A plain bearing is wanted for the driven end of a pool robot's roller brush.

The journal is glass-filled nylon and tapers: 17.1 mm across at x = 150, 17.7 mm at x = 182 (x is measured along the brush axis from the robot's middle). It turns at 108 rpm with up to 30 N across it. A gear face turns at x = 184.3 and may touch the bearing.

The housing is a plastic sleeve on the chassis. Its bore widens from 21.8 mm at x = 150 to 22.4 mm at x = 176, and stays so to its face at x = 182. That face is 27.6 mm across. A notch in it, 4.2 mm wide and 2.8 mm deep, runs out through the sleeve's wall. Inboard, the brush's end disc turns at x = 146.4.

It runs in pool water with fine sand, without grease, and must be replaceable. Yearly need: 40,000.

The bearing runs wet and ungreased, so I choose acetal: it slides well on nylon and hardly swells in water. It is injection moulded and parted in its flange.

The load is light. 30 N over about 17 × 32 mm is 0.06 MPa, at 0.1 m/s. Sand matters more, so the bore follows the journal's taper with 0.25 mm of room all round, and grains can wash through.

The wall is 2 mm. The outside follows the housing with 0.15 mm of room, so the bush slides in and out by hand. A key 4 mm wide drops into the housing's notch and stops it from turning.

A flange of 27 mm, 2 mm thick, rests on the housing's face. It takes the gear's side thrust, with 0.3 mm of play, and the gear in turn keeps the bush in place. The inner end stops at x = 150, 3.6 mm short of the end disc.

The model, in CadQuery:

```python
"""Brush bush, drawn about z: z here is the brief's x, the distance from the robot's middle."""

import math
import cadquery as cq

BEARING_PLAY = 0.15
BUSH_KEY = (4, 2.6)
FIN_RINGS = 2
RING_LENGTH = 23
SLEEVE_RING_LENGTH = 46
TUBE_X = 4.4
DISC_T = 4
SLEEVE_RING_X = TUBE_X + FIN_RINGS * RING_LENGTH
TUBE_END = SLEEVE_RING_X + 2 * SLEEVE_RING_LENGTH
JOURNAL_R = 8.5
BUSH_END = 182
SIDE_X = 152


def slope(height, angle):
    return abs(height) * math.tan(math.radians(angle))


def bore(x):
    return JOURNAL_R + slope(x - TUBE_END - DISC_T, 0.6) + BEARING_PLAY + 0.1


start = SIDE_X - 2

bush_key = (
    cq.Workplane("XY", origin=(10.8, 0, BUSH_END - BUSH_KEY[1]))
    .box(13.2 - 10.8, BUSH_KEY[0], BUSH_KEY[1] + 0.5, centered=(False, True, False))
)

# A half section (radius, z), to be revolved about z.
bush = (
    cq.Workplane("XZ")
    .polyline([
        (bore(start), start),
        (10.76, start),
        (11.05, BUSH_END - 6),
        (11.05, BUSH_END),
        (13.5, BUSH_END),
        (13.5, BUSH_END + 2),
        (bore(BUSH_END) + 0.6, BUSH_END + 2),
        (bore(BUSH_END), BUSH_END + 1.4),
    ])
    .close()
    .revolve(360, (0, 0, 0), (0, 1, 0))
    .union(bush_key)
)

result = bush
```
